- This part holds a wheel's fixed axle in its block and keeps it from turning. Each robot has four, so 80 a year.
- Datum: the axle's axis, and the block's inner end.
- The axle is stainless steel, 16 mm thick with a flat on its underside, 6.5 mm below the axis and 9.3 mm wide. The axle ends, and the flat begins, 2 mm from the block's inner end. From there the motor's rubber plug, 14 mm thick, runs on inward.
- The block's underside lies 6 mm below the axis and is 42 mm long. Beyond that it steps down.
- The block has M8 threads 15 mm either side of the axis, 10 and 31 mm from its inner end, 16.5 mm deep.
- The motor's reaction is 16 N m either way, reversing all day. Hold it at least three times over.
- Road spray and salt.

Only pressure on the flat stops the axle, so the plate must touch the flat and not the block. The flat stands 0.5 mm proud of the block's underside, and that gap stays open when the screws are tight.

Four M8 screws at 7 N m give 7 / (0.2 × 0.008) = 4.4 kN each, 17.5 kN together. The axle would have to roll over the flat's edge: 17.5 kN × 4.65 mm = 81 N m, five times the motor's reaction.

The plate bends between the screws: 8.75 kN × 12.7 mm = 111 N m over the chamfered section's 662 mm³, or 168 MPa. 6061-T6 yields near 240 MPa. At 8 mm thick it would see 263 MPa, so I take 10 mm.

That makes it a 41 mm length of 50 × 10 flat bar, short of the step by 1 mm, with four 9 mm holes drilled in a jig. It stays bare, since 6061 alone stands road salt fairly well. But the axle and the screws are stainless, and wet salt between them and the plate eats the aluminium. So grease the flat before the plate goes on, and wax over the screw heads once they are tight.

The plate's first 2 mm lie beyond the axle's end, under the motor's plug, which reaches 7 mm below the axis. A square edge would bite 0.5 mm into the plug, so the upper inner edge has a 3 mm chamfer at 45°. That clears the plug by 0.35 mm at the nearest point. The holes let the plate go on four ways and only one clears the plug, so fit it with the chamfer up and inward.

CAD program (FreeCAD, mm):

```python
"""Clamp plate, as fitted.

X = 0 lies under the axle's axis. Y counts from the robot's middle, so the block's inner end is at 176. Z = 0 is the plate's underside; its top bears on the flat.
"""

import FreeCAD as App
import Part
from FreeCAD import Vector

CLEAR = {2.2: 2.4, 3: 3.4, 4: 4.5, 5: 5.5, 8: 9}  # clearance holes
BLOCK_Y0 = 176
BLOCK_STEP_Y = 218
BOLT_X = 15
BOLT_Y = (186, 207)
CLAMP_W = 50
CLAMP_T = 10
PLUG_CHAMFER = 3  # clears the motor's plug, which starts 2 outward from the block's inner end


def holes(places, d):
    return [Part.makeCylinder(d / 2, CLAMP_T, Vector(x, y, 0)) for x, y in places]


def both(y):
    return (-y, y)


clamp = Part.makeBox(CLAMP_W, BLOCK_STEP_Y - 1 - BLOCK_Y0, CLAMP_T, Vector(-CLAMP_W / 2, BLOCK_Y0, 0))
clamp = clamp.cut(holes([(x, y) for x in both(BOLT_X) for y in BOLT_Y], CLEAR[8]))
edges = [
    e for e in clamp.Edges
    if abs(e.CenterOfMass.y - BLOCK_Y0) < 0.01 and abs(e.CenterOfMass.z - CLAMP_T) < 0.01
]
clamp = clamp.makeChamfer(PLUG_CHAMFER, edges)  # the upper inner edge

result = clamp
Part.show(result)
```
